On a rover's arm slide, a lead-screw nut must push and pull the carriage. Design the piece between them. The datum is the carriage's top face: x forward from the arm's axis, y across, z up.

- Carriage: its front edge is at x = 57. It has holes at x 51, y ±14 for countersunk screws from below.
- Screw axis: along x, at y 0, z 7.2.
- Nut: barrel 10.2 mm across and 10 long, flange 22 mm across, with screw holes on a 16 mm circle.
- The nut must be able to settle on the screw's true line before it is tightened.
- Thrust: 100 N in use, and 480 N either way when the motor stalls against an end stop.
- A circuit board lies at z = 15, back from x = 40.
- Dry dust. Four a year.

The flange hangs 3.8 mm below the carriage's top, so it has to sit in front of the carriage. I set the block's front face flush with that edge and screw the nut on from there.

The block is 12 mm long, 36 wide and 20 high. The barrel passes through a 10.8 mm bore with 0.3 mm to spare all round, so the nut can find the screw before its two fixing screws are tightened. They go in at y ±8, level with the axis.

At stall, 480 N acts 7.2 mm above the carriage. The two screws from below stand 6 mm from the block's edge, so each holds about 480 x 7.2 / 6 / 2 = 290 N. That is why their pilot holes are 13 mm deep. Pulled forward, the nut puts 240 N on each of its own screws.

PA12 printed from powder takes thread-forming screws directly. The block stops 5 mm short of the board behind.

The model, in CadQuery:

```python
"""Nut block."""

import cadquery as cq

DECK_T = 3.04
THICK = 4.76
PILOT = 2.3
DECK_Z = 128
DECK_TOP = DECK_Z + DECK_T
RAIL_H = 13
SCREW_Z = 156
CARRIAGE_ENDS = (-27, 57)
CARRIAGE_TOP = DECK_TOP + RAIL_H + THICK
NUT_BLOCK, NUT_BLOCK_FEET, NUT_SCREWS = (12, 36, 20), 14, 8
BOTH = (-1, 1)

NUT_BLOCK_SCREWS = [(CARRIAGE_ENDS[1] - NUT_BLOCK[0] / 2, s * NUT_BLOCK_FEET) for s in BOTH]

length, width, high = NUT_BLOCK
z, front = SCREW_Z - CARRIAGE_TOP, CARRIAGE_ENDS[1]
holder = (
    cq.Workplane("XY", origin=(front - length / 2, 0, 0))
    .box(length, width, high, centered=(True, True, False))
    .edges("|X and >Z")
    .fillet(1.5)
    .copyWorkplane(cq.Workplane("YZ", origin=(front, 0, 0)))
    .pushPoints([(0, z)])
    .hole(10.8)  # the nut finds the screw before it is tightened
    .copyWorkplane(cq.Workplane("YZ", origin=(front, 0, 0)))
    .pushPoints([(s * NUT_SCREWS, z) for s in BOTH])
    .hole(PILOT)
    .copyWorkplane(cq.Workplane("XY"))
    .pushPoints(NUT_BLOCK_SCREWS)
    .circle(PILOT / 2)
    .cutBlind(13)
)

result = holder
```
